- Closes the front of a robot's gear case and carries the rolling forearm.
- Datum: the case's front face; forward is positive, on the roll axis.
- Case: bore 240 H7; rounded-square outline 256 mm wide and 276 mm high, centred 5 mm above the axis, to be continued smoothly.
- Roll reducer: body 150 mm, reaching to +13. Its 181 mm flange has its front face at -8 and twelve M8 screws from behind on a 166 mm circle. The carrier, 126 mm, turns and reaches to +19.
- Forearm spindle: ball bearing 100 x 125 x 13 from +79, oil seal 105 x 125 x 12 from +95. The reducer locates the spindle; this bearing must not.
- Spindle flange, 142 mm, starts at +118; the forearm's 152 mm flange at +130. Both turn.
- Zero mark: a 6 mm drilled spot on top at +120, in line with the forearm's own mark when the roll stands at zero.
- Load: at most 4,000 N m bending and 500 N m about the axis.
- Oil inside must drain back into the case; water and dust outside.
- Low weight counts.
- 60 a year.

One light piece must line up case, reducer and bearing, so it is an A356 sand casting over a ring core, turned on both sides and painted.

An 8 mm long pilot, 239.96 mm across, centres it in the case. The reducer bolts to the back of a 23 mm web, whose 150 mm bore centres it. Ahead of the web the inside opens into a 50 mm long room, which saves weight. Two 12 mm holes through the web, at top and bottom, vent and drain it.

The bearing's bore is a plain 125 mm, so the outer ring can slide while the reducer locates the spindle. The seal shares this bore. A 146 mm recess clears the spindle's flange, and the part ends 2 mm short of the turning forearm.

Eight M10 screws stand in the outline's corners on a 261 mm circle, in open notches for their heads. At 4,000 N m the most loaded takes about 4,000 / (8 x 0.1305 / 2) = 7.7 kN.

The model, in build123d:

```python
"""Nose. It is built along the roll axis, with z forward and y up; the case's front face, the brief's datum, lies at z = 225."""

import math
from bisect import bisect
from collections import namedtuple
from functools import cache
from itertools import accumulate
from build123d import *

PEDESTAL_H = 780
SHOULDER_X, SHOULDER_Z = 175, 495
ARM_L = 1095
ELBOW_RISE = 175
SHOULDER = 31
ELBOW = 7
DRAFT = 1.5
LEAD = 0.5  # lead-in chamfer
TIGHT = 0.02
PLAY = 0.04
PITCH = {3: 0.5, 4: 0.7, 5: 0.8, 6: 1, 8: 1.25, 10: 1.5, 12: 1.75, 16: 2, 20: 2.5}
CLEARANCE = {3: 3.4, 4: 4.5, 5: 5.5, 6: 6.6, 8: 9, 10: 11, 12: 13.5, 16: 18, 20: 24}
HEAD_D = {3: 5.5, 4: 7, 5: 8.5, 6: 10, 8: 13, 10: 16, 12: 18, 16: 24, 20: 30}  # ISO 4762


def ring_grip(d):
    return 0.01 if d < 60 else TIGHT


class Bearing(namedtuple("Bearing", "bore outside width")):
    """Journal and seat are the sizes for rings that are pressed lightly. The nose does not use the seat: its bore has the plain outside diameter, so that the outer ring can slide."""
    journal = property(lambda b: b.bore + ring_grip(b.bore))
    seat = property(lambda b: b.outside - ring_grip(b.outside))


DRUM_D = 360
DRUM_Z = 162
ARM_FACE = 151
CASE_FRONT = 225
NOSE_END = 353
CASE_ROW = (42, 318, -128, 128, 3.2)
NOSE_ROWS = [(CASE_FRONT, *CASE_ROW), (245, 46, 311, -124, 124, 3), (292, 68, 282, -105, 105, 2.3), (330, 88, 262, -87, 87, 2), (NOSE_END, 94, 256, -81, 81, 2)]
GEAR_ROOM_D = 240
TUBE_START, TUBE_END, TUBE_FLANGE = 355, 990, 14
TUBE_OUTSIDE = [(152, TUBE_START, 1), (152, TUBE_START + 22), (114, 420, -60), (104, TUBE_END - TUBE_FLANGE, -4), (148, TUBE_END - TUBE_FLANGE, 1), (148, TUBE_END, 1)]
ROLL_BEARING = Bearing(100, 125, 13)
ROLL_BEARING_X = 304
TILT_D = 98
OIL_WAY_D = 12
FLANGE_D = 125
Reducer = namedtuple("Reducer", "body flange back seat flange_t front carrier face")
ROLL_REDUCER = Reducer(150, 181, 186, 199, 18, 238, 126, 244)
RIGHT, AHEAD, FLIP = Location(Plane.XZ), Location(Plane.YZ), Rot(180, 0, 0)  # z to the right, z forward, z reversed
LEFT = RIGHT * FLIP


def spin(angle):
    return Rot(0, 0, angle)


FRAME = Pos(0, 0, PEDESTAL_H) * spin(180)
ARM = FRAME * Pos(SHOULDER_X, 0, SHOULDER_Z) * Rot(0, SHOULDER, 0)
HOUSING = ARM * Pos(0, 0, ARM_L) * Rot(0, ELBOW, 0)
ROLL_AXIS = Pos(0, 0, ELBOW_RISE) * AHEAD  # in the elbow housing
GEARBOX = HOUSING * ROLL_AXIS
MARK_D, MARK_DEPTH, SWING_MARK = 6, 1.5, spin(110)
ZERO_MARKS = {
    "Base": [SWING_MARK * Pos(198, 0, 108.5) * Rot(0, 47, 0)],
    "Frame": [SWING_MARK * Pos(DRUM_D / 2, 0, DRUM_Z + 8) * AHEAD, Pos(SHOULDER_X, -80, SHOULDER_Z + 170)],
    "Lower arm": [Pos(0, -ARM_FACE, z) * LEFT for z in (182, 950)],
    "Elbow housing": [Pos(0, -80, -123) * FLIP],
    "Nose": [Pos(0, 83, 345) * Rot(-75, 0, 0)],
    "Forearm tube": [Pos(0, TUBE_OUTSIDE[0][0] / 2, TUBE_START + 8) * LEFT],
    "Wrist housing": [Pos(0, 58, 70.5)],
    "Tilting body": [Pos(0, 42, 43), Pos(70, 0, TILT_D / 2)],
    "Tool flange": [Pos(0, FLANGE_D / 2, 124) * LEFT],
}


class Screws(namedtuple("Screws", "name frame size length grip places through", defaults=[0])):
    """Like screws. Each place lies on the tapped face, with z toward the head; grip is what the screw clamps, and through the wall that is tapped right through."""

    def at(self, place):
        return self._replace(places=[place * p for p in self.places])

    def only(self, start, stop=None):
        return self._replace(places=self.places[start:stop])

    @property
    def thread(self):
        return self.through or math.ceil(self.length - self.grip + 1.5 * PITCH[self.size])

    @property
    def drilled(self):
        return self.through or self.thread + math.ceil(2 * PITCH[self.size])

    @property
    def core(self):
        return round(self.size - PITCH[self.size], 1)


def ring(count, circle, z, start=0.5):
    return [spin(360 * (k + start) / count) * Pos(circle / 2, 0, z) for k in range(count)]


def under(places):
    return [p * FLIP for p in places]


NOSE_BOLTS = Screws("Nose bolt", GEARBOX, 10, 30, 14, [p for start in (0.4, 0.6) for p in ring(4, 261, CASE_FRONT, start)])
ROLL_CASE_BOLTS = Screws("Roll case bolt", GEARBOX, 8, 30, ROLL_REDUCER.flange_t, under(ring(12, 166, ROLL_REDUCER.seat + ROLL_REDUCER.flange_t)))


def half_section(profile):
    """Half the section of a round piece, from corners (diameter, z); a third number is a chamfer or, if negative, a radius."""
    with BuildSketch() as flat:
        points = [(p[0] / 2, p[1]) for p in profile]
        add(Face(Wire.make_polygon(points)))
        for (r, z), (_, _, *edge) in zip(points, profile):
            if edge:
                corner = flat.vertices().sort_by_distance((r, z, 0))[0]
                chamfer(corner, edge[0]) if edge[0] > 0 else fillet(corner, -edge[0])
    return Plane.XZ * flat.sketch.face()


def spun(profile):
    return Solid.revolve(half_section(profile), 360, Axis.Z)


def prism(outline, z0, z1):
    return Solid.extrude(Pos(0, 0, z0) * outline, (0, 0, z1 - z0))


def disc(d, x=0, y=0):
    return Face(Wire.make_circle(d / 2, Plane((x, y, 0))))


def hull(circles, inset=0):
    """The outline of a band round circles (x, y, r), listed anticlockwise."""
    on = lambda c, a: Vector(c[0] + (c[2] - inset) * math.cos(a), c[1] + (c[2] - inset) * math.sin(a))
    pairs = list(zip(circles, [*circles[1:], circles[0]]))
    ways = [math.atan2(b[1] - a[1], b[0] - a[0]) - math.acos((a[2] - b[2]) / math.dist(a[:2], b[:2])) for a, b in pairs]
    edges = []
    for k, (a, b) in enumerate(pairs):
        middle = ways[k - 1] + (ways[k] - ways[k - 1]) % math.tau / 2
        edges += [Edge.make_three_point_arc(on(a, ways[k - 1]), on(a, middle), on(a, ways[k])), Edge.make_line(on(a, ways[k]), on(b, ways[k]))]
    return Face(Wire(edges))


def drafted(outline, *ends, parting=0, draft=DRAFT):
    """An outline drawn from the parting to each of the ends (z, edge radius), with draft."""
    with BuildPart() as lump:
        for z, radius in ends:
            start = Pos(0, 0, parting) * outline
            extrude(start if start.normal_at().Z * (z - parting) > 0 else -start, abs(z - parting), taper=draft)
            if radius:
                fillet(lump.edges().group_by(Axis.Z)[-1 if z > parting else 0], radius)
    return lump.solid()


def loft_section(x, y0, y1, z0, z1, n, mid, slope, side):
    """The outline across X at x: y0 to y1 wide at height mid, z0 to z1 high. n: 2 an ellipse, 3 full, 6 nearly square; (above, below) if they differ. Both halves lean in from mid by slope, the draft."""
    y, half, edges = (y0 + y1) / 2, (y1 - y0) / 2, []
    for high, power in zip((z1 - mid, z0 - mid), n if isinstance(n, tuple) else (n, n)):
        if abs(high) < 1e-6:
            edges.append(Edge.make_line((x, y1, mid), (x, y0, mid)))
            continue
        lean = min(slope * abs(high), 0.6 * half)
        turns = [k * math.pi / 400 for k in range(401)]
        rise = [abs(math.sin(t)) ** (2 / power) if 0 < k < 400 else 0 for k, t in enumerate(turns)]
        fine = [Vector(x, y + (half - lean * r) * math.copysign(abs(math.cos(t)) ** (2 / power), math.cos(t)), mid + high * r) for t, r in zip(turns, rise)]
        run = [0, *accumulate((b - a).length for a, b in zip(fine, fine[1:]))]
        spots = [(bisect(run, s := run[-1] * k / 12) - 1, s) for k in range(1, 12)]
        points = [fine[0], *(fine[i] + (fine[i + 1] - fine[i]) * ((s - run[i]) / (run[i + 1] - run[i])) for i, s in spots), fine[-1]]
        ways = [Vector(0, -lean, way * high).normalized() * (run[-1] / 12) for way in (1, -1)]
        edges.append(Edge.make_spline(points, ways, parameters=list(range(13)), scale=False))
    return Wire([edges[side < 0], Edge.make_line((x, y0, mid), (x, y1, mid))] if side else edges)


def rounded(s, depth, how):
    """Rows that close the end s over depth: a "dome", a barrel about "y" or "z" (which narrows at its tip, for draft), or "flat" with an edge of that radius."""
    x, y0, y1, z0, z1, n, mid = s
    y, out = (y0 + y1) / 2, []
    for f in (0.12, 0.2, 0.3, 0.4, 0.5, 0.6, 0.7, 0.8, 0.87, 0.93, 0.97, 0.99, 1):
        fy, fz = {"dome": (f, f), "y": (1, f), "z": (f, 1 - (1 - f) ** 4 * 1.3), "flat": (1, 1)}[how]
        edge = abs(depth) * (1 - f) * (how == "flat")
        out.append((x + depth * (1 - math.sqrt(1 - f * f)), y + (y0 - y) * fy + edge, y + (y1 - y) * fy - edge, mid + (z0 - mid) * fz + edge, mid + (z1 - mid) * fz - edge, n, mid))
    return out


def even(rows):
    """Rows at even steps, on curves that pass through the given ones and never overshoot them: a loft through uneven sections bulges."""
    flat = [(*r[:5], *(r[5] if isinstance(r[5], tuple) else (r[5], r[5])), r[6]) for r in rows]
    steps = [math.hypot(b[0] - a[0], max(abs(v - u) for u, v in zip(a[1:5], b[1:5]))) for a, b in zip(flat, flat[1:])]
    rates = [[(v - u) / h for u, v in zip(a, b)] for a, b, h in zip(flat, flat[1:], steps)]
    slopes = [rates[0], *([2 * p * q / (p + q) if p * q > 0 else 0 for p, q in zip(a, b)] for a, b in zip(rates, rates[1:])), rates[-1]]
    out, count = [], min(max(round(sum(steps) / 15), 20), 40)
    for i in range(count):
        s, k = i * sum(steps) / (count - 1), 0
        while k < len(steps) - 1 and s > steps[k]:
            s, k = s - steps[k], k + 1
        t, h = s / steps[k], steps[k]
        r = [(1 + 2 * t) * (1 - t) ** 2 * a + t * (1 - t) ** 2 * h * p + t * t * (3 - 2 * t) * b + t * t * (t - 1) * h * q for a, b, p, q in zip(flat[k], flat[k + 1], slopes[k], slopes[k + 1])]
        out.append((*r[:5], (r[5], r[6]), r[7]))
    return out


def laid(rows, wall, start, end, past):
    rows = [(*r[:5], r[5] if len(r) > 5 else 2.5, r[6] if len(r) > 6 else (r[3] + r[4]) / 2) for r in rows]
    if wall:
        slope = lambda k, i: (rows[min(k + 1, len(rows) - 1)][i] - rows[max(k - 1, 0)][i]) / (rows[min(k + 1, len(rows) - 1)][0] - rows[max(k - 1, 0)][0])
        rows = [(r[0], *(r[i] + wall * math.hypot(1, slope(k, i)) * (1 if i % 2 else -1) for i in range(1, 5)), *r[5:]) for k, r in enumerate(rows)]
    for way, how in ((1, start), (-1, end)):
        first, rest = (rows[0], rows[1:]) if way > 0 else (rows[-1], rows[-2::-1])
        first = (first[0] + way * (wall if how else -past * bool(wall)), *first[1:])
        rows = ((rounded(first, way * max(how[0] - wall, 1), how[1]) if how else [first]) + rest)[::way]
    return even(rows)


def body(rows, wall=0.0, start=None, end=None, side=0, past=1.0, draft=1.5, at=Plane.XY):
    """A smooth solid along X through rows (x, y0, y1, z0, z1, n, mid); n and mid may be left off; mid = z0 (a flat bottom) is for solid bodies with square or dome ends only.
    start, end: (depth, "dome", "y", "z" or "flat") closes that end inside the first or last x, round or with an edge radius, and the next row lies further in than depth; None cuts it square and leaves it open.
    With wall: the room inside, which runs past an open end. side: 1 or -1 gives only what lies above or below mid; a room then reaches 1 past it, so that a half shell is the one less the other. at: where X, Y and Z lie."""
    rows = [(*r[:6], r[6] - side * bool(wall)) for r in laid(rows, wall, start, end, past)]
    near = [(rows[max(k - 1, 0)], rows[min(k + 1, len(rows) - 1)]) for k in range(len(rows))]
    steep = [min(math.hypot(1, max(abs(b[1] - a[1]), abs(b[2] - a[2])) / (b[0] - a[0])), 4) for a, b in near]
    return Solid.make_loft([at * loft_section(*r, math.tan(math.radians(draft)) * s, side) for r, s in zip(rows, steep)])


def tapped(*joints):
    holes = []
    for s in joints:
        steps = [(s.core, -s.thread), (s.core, -s.drilled)] * (not s.through)
        hole = spun([(0, 0), (s.size, 0), (s.size, -s.thread), *steps, (0, -s.drilled)])
        holes += [p * hole for p in s.places]
    return holes


def sink_d(screws):
    return math.ceil(HEAD_D[screws.size] + 1)


def cleared(screws, sink=0):
    """Clearance holes through what the screws clamp, counterbored for their heads by sink."""
    d, top = CLEARANCE[screws.size], screws.grip
    counterbore = [(sink_d(screws), top), (sink_d(screws), top + sink)] * bool(sink)
    hole = spun([(0, 0), (d, 0), (d, top), *counterbore, (0, top + sink)])
    return [p * hole for p in screws.places]


def blind_hole(size, depth):
    return spun([(0, 1), (size, 1), (size, -depth), (0, -depth - 0.3 * size)])


def zero_marks(piece):
    return [p * blind_hole(MARK_D, MARK_DEPTH) for p in ZERO_MARKS[piece]]


CUT = Mode.SUBTRACT
NOSE_SPIGOT, NOSE_RECESS = 8, 333
NOSE_BACK = CASE_FRONT - NOSE_SPIGOT
NOSE_WEB = 240
NOSE_LAND = 119
NOSE_ROOM = [(0, NOSE_WEB), (218, NOSE_WEB, -8), (180, 290, -8), (0, 290)]
NOSE_OIL_WAYS, NOSE_OIL_DEPTH = ring(2, 198, NOSE_BACK), 27  # one drains its room, the other vents it
NOSE_PILOT = [(0, CASE_FRONT - NOSE_SPIGOT), (GEAR_ROOM_D - PLAY, CASE_FRONT - NOSE_SPIGOT, LEAD), (GEAR_ROOM_D - PLAY, CASE_FRONT), (0, CASE_FRONT)]
NOSE_BORE = [(ROLL_REDUCER.body, NOSE_BACK, LEAD), (ROLL_REDUCER.body, NOSE_WEB + 1), (NOSE_LAND, NOSE_WEB + 1), (NOSE_LAND, ROLL_BEARING_X - 1), (ROLL_BEARING.outside, ROLL_BEARING_X - 1),
             (ROLL_BEARING.outside, NOSE_RECESS, LEAD), (146, NOSE_RECESS), (146, NOSE_END), (330, NOSE_END), (330, NOSE_BACK)]


@cache
def nose_skin(stock=0):
    with BuildPart() as skin:
        add(body(NOSE_ROWS, at=Plane(ROLL_AXIS.inverse() * RIGHT)))
        if stock:
            extrude(skin.faces().sort_by(Axis.Z)[0], NOSE_SPIGOT + stock)
            add(drafted(disc(158), (NOSE_END + stock, 0), parting=NOSE_END - 1, draft=10))
    return skin.solid()


with BuildPart() as nose:
    add([nose_skin(), spun(NOSE_PILOT)])
    revolve(half_section(NOSE_ROOM), mode=CUT)
    revolve(half_section(NOSE_BORE), mode=Mode.INTERSECT)
    add([*cleared(NOSE_BOLTS), *(p * prism(hull([(0, 0, 10), (40, 0, 10)]), NOSE_BOLTS.grip, 70) for p in NOSE_BOLTS.places)], mode=CUT)
    add([*tapped(ROLL_CASE_BOLTS), *(p * blind_hole(OIL_WAY_D, NOSE_OIL_DEPTH) for p in under(NOSE_OIL_WAYS)), *zero_marks("Nose")], mode=CUT)

result = nose.part
```
